A servo rotor needs metal at each end that can be drilled away to balance it for 2500 rpm. The part sits against the ends of the magnets and their steel core, on a shaft seat of 21.041 to 21.054 mm, and at one end fills the 4 mm between core and shaft collar, which is 26 mm across. The magnets' band is 39.9 mm across and turns in a 41 mm bore, and the part must not lead the magnets' field from pole to pole. It has to stay put without a key or screw. Two go into each motor, 40,000 a year.

The ring lies on the magnets' ends, so steel would short their field there. Aluminium would do magnetically, but each drilled hole would remove a third of the weight. Brass is non-magnetic and dense, and C360 turns and drills cleanly, so I part the rings off tube.

At 38 mm outside it stays inside the rotor's 39.9 mm and still puts metal far out, where a hole counts most. It is 4 mm thick and weighs about 26 g. A hole 4 mm across and 3 deep at radius 16 takes out 0.32 g, or 5.1 g mm, and passes the shaft collar by 1 mm. It is flat-bottomed, as a drill's point would come through to the core and magnets. The bore is 21 H7, which is 0.020 to 0.054 mm tight on the seat. Brass grows more than steel, though: with the rotor at 100 °C the fit loses 0.015 mm, and the 0.005 mm left at worst is about what pressing smooths off the two surfaces. The fit alone can't be trusted to hold every ring, so I have them pressed on with a retaining compound rated for 150 °C, brushed on the seat where each ring comes to rest and cured before the rotor is balanced. At a cautious 5 N/mm² on the 198 mm² of bore between the chamfers, the compound alone holds 10 N m. The ring has less than a tenth of the rotor's inertia, so the motor's peak of 11.5 N m asks under 1.2 N m of it. All edges have 0.5 mm chamfers, so the ring starts straight on the shaft and either face can go first.

CAD program (CadQuery, mm):

```python
"""Balance ring."""

import cadquery as cq

CORE_BORE = 21  # H7, pressed on the shaft with retaining compound
RING_D = 38
RING_T = 4
RING_EDGE = 0.5

# A ring with all four edges chamfered.
result = (
    cq.Workplane("XY")
    .circle(RING_D / 2)
    .circle(CORE_BORE / 2)
    .extrude(RING_T)
    .faces("<Z or >Z")
    .edges()
    .chamfer(RING_EDGE)
)
```
